Design the screw that keeps a clamp's pad on the tip of its spindle. The spindle turns and the pad stands still, so the pad must stay free by 0.3 mm endways.

Counting from the spindle's tip: a washer 1 mm thick with a 5.3 mm bore, then 3.4 mm of nylon with the same bore, then a recess in the pad 8.6 mm across and 2.6 deep. Rubber stands 1 mm beyond the pad's face; the head must stay below the rubber.

The tip is tapped M4 x 0.7 left-hand, 10 mm deep. When the clamp opens, the screw draws the pad back and the pad drags on its head. The key comes in through a 6.5 mm hole in the wall opposite. Tightening torque is 1 N m, and the air can be damp. Quantity: 30,000 a year.

The end play has to come from a hard stop, not from how far the screw is turned. A 5 mm shoulder seats on the spindle's tip and is 4.7 mm long: 1 mm of washer, 3.4 of nylon and 0.3 of play.

The head is 8 mm across and 2.4 high. It ends 0.1 mm above the pad's face and so 0.9 mm below the rubber. A 2.5 mm hexagon socket takes a key that passes the 6.5 mm hole easily.

The thread is left-hand like the hole, so drag on the head while the clamp opens tightens it. It reaches 8 mm into the 10 mm of tapping. A neck 1.2 mm long and 3.1 across under the shoulder lets the shoulder seat fully.

Boron steel 23MnB4 is cold headed with its socket, thread rolled, hardened to class 8.8 and zinc plated.

The model, in OpenSCAD:

```openscad
// Pad screw. Its shoulder's end lies at z = 0, and the thread below it.

$fn = 96;

RING_EDGE = 0.3;
PAD_T = 7;
HEAD_RECESS = 2.6;
WASHER_RECESS = 1;
SCREW_D = 4;
SCREW_L = 8;
NECK_L = 1.2;
NECK_D = 3.1;
SHOULDER_D = 5;
HEAD_D = 8;
HEAD_H = 2.4;
SOCKET_AF = 2.5;
SOCKET_H = 2;
WASHER_T = 1;
END_PLAY = 0.3;
SHOULDER_L = PAD_T - HEAD_RECESS - WASHER_RECESS + WASHER_T + END_PLAY;

eps = 0.01;

module screw() {
    top = SHOULDER_L + HEAD_H;
    tip_edge = (SCREW_D - NECK_D) / 2;

    rotate_extrude()
        polygon([
            [0, -SCREW_L],
            [SCREW_D / 2 - tip_edge, -SCREW_L],
            [SCREW_D / 2, -SCREW_L + tip_edge],
            [SCREW_D / 2, -NECK_L],
            [NECK_D / 2, -NECK_L],
            [NECK_D / 2, 0],
            [SHOULDER_D / 2, 0],
            [SHOULDER_D / 2, SHOULDER_L],
            [HEAD_D / 2, SHOULDER_L],
            [HEAD_D / 2, top - RING_EDGE],
            [HEAD_D / 2 - RING_EDGE, top],
            [0, top]
        ]);
}

module socket() {
    translate([0, 0, SHOULDER_L + HEAD_H - SOCKET_H])
        cylinder(d = SOCKET_AF / cos(30), h = SOCKET_H + eps, $fn = 6);
}

difference() {
    screw();
    socket();
}
```
